Two people lower a robot's upper body onto its chassis, and they can't see underneath. This part leads the body home.

It stands on the chassis plate, whose top face is the datum. The plate is 8 mm aluminium with a 9 mm hole at this spot, open from below before the plate is fitted. The body's 12 mm frame comes down flat on the plate and has a 20.5 mm round eye here. Expect it to arrive up to 8 mm off.

The frame must be centred before its underside is down to 49 mm, where the tallest electronics begin. With the body on, there is 82 mm of height. Allow a 200 N side push. It is handled in dry rooms. Two go in each robot, 100 a year.

To catch an eye that is 8 mm off, the tip must be slim. To centre it, the shank must fill it. I turn both on one 20 mm bright S235 bar, which leaves 0.25 mm all round in the eye.

The full diameter runs up to 52 mm, so the frame is centred just before it reaches the electronics. Above that a 26 mm cone narrows to 3 mm. The eye's radius of 10.25 mm less 1.5 mm gives 8.75 mm of catch. The total of 78 mm stays 4 mm under the ceiling.

The eye may first meet the cone near its tip. A side push of 200 N at 78 mm makes 15.6 N m, or 20 MPa in the shank. Just under the slim tip it makes 51 MPa. S235 yields at 235 MPa, so plain steel will do. An M8 thread, 15 mm deep in the foot, takes a screw from under the plate. In its 9 mm hole the screw has 0.5 mm of play all round, twice what the pin has in the eye. So lay the bare frame over both pins as their gauge while you tighten them.

CAD program (CadQuery, mm):

```python
"""Guide pin. Its cone finds the body frame's eye from 8.75 mm aside."""

import cadquery as cq

COARSE = {3: 0.5, 4: 0.7, 5: 0.8, 6: 1, 8: 1.25, 10: 1.5, 12: 1.75}  # ISO 261 pitches
GUIDE_D = 20
GUIDE_FULL = 52
GUIDE_H = 78


def turned(profile):
    """A solid about z from its (diameter, z) points."""
    points = [(d / 2, z) for d, z in profile]
    return cq.Workplane("XZ").polyline(points).close().revolve(360, (0, 0), (0, 1))


def tap_blind(body, face, d, depth):
    """Cuts a blind thread in the middle of a face. It has three pitches of core hole under it."""
    pitch = COARSE[d]
    return body.faces(face).workplane().cboreHole(d - pitch, d, depth, depth + 3 * pitch)


GUIDE_TIP = [(3, GUIDE_H), (GUIDE_D, GUIDE_FULL)]

pin = turned([(0, GUIDE_H), *GUIDE_TIP, (GUIDE_D, 0), (0, 0)])
pin = tap_blind(pin, "<Z", 8, 15)

result = pin
```
